- Job: stop a fixed cross shaft from sliding or turning in a robot's frame. Suspension arms swing on the shaft's ends.
- Shaft: 25 mm, hardened. It may have a slot cut across it beside the wall.
- Wall: 4 mm steel plate; the keeper sits on its inner face, with room above the shaft.
- Load: 600 N along the shaft either way, from a fully laden robot on a 5° cross slope, plus the friction of the arms' bushes.
- Must come off with a hand tool so that the shaft can be drawn out.
- Indoors, dusty, mopped floors. 2,000 a year.

A flat plate that drops into a slot of the shaft holds it both ways: its faces stop sliding, and its straight edge on the slot's flat stops turning. It is laser-cut from 4 mm S235, tumbled and zinc plated.

The plate is 36 × 20 mm. Its edge lies 8.5 mm above the shaft's axis, so it reaches about 4 mm into the shaft. Two M4 screws pass through 4.5 mm holes, 22 apart and 12 above that edge, clear of the 25 mm shaft.

When the shaft pulls the plate off the wall, 600 N acts about 10 mm below the screws. Across the holes the section is 27 × 4² / 6 = 72 mm³, so the stress is about 83 MPa. Corners are rounded to 3 mm.

CAD program (CadQuery, mm):

```python
"""Keeper."""

import cadquery as cq

CLEAR = {3: 3.4, 4: 4.5, 5: 5.5, 6: 6.6, 8: 9, 10: 11}
PIVOT_D = 25
KEEPER_T, KEEPER_DEPTH, KEEPER_SCREWS = 4, 4, 22

KEEPER_Z = PIVOT_D / 2 - KEEPER_DEPTH
KEEPER_HOLES = [(s * KEEPER_SCREWS / 2, KEEPER_Z + 12) for s in (-1, 1)]


def make_keeper():
    return (
        cq.Workplane("XY", origin=(0, KEEPER_Z + 10, 0))
        .rect(KEEPER_SCREWS + 14, 20)
        .extrude(KEEPER_T)
        .edges("|Z")
        .fillet(3)
        .faces(">Z")
        .workplane(origin=(0, 0, 0))
        .pushPoints(KEEPER_HOLES)
        .hole(CLEAR[4])
    )


result = make_keeper()
```
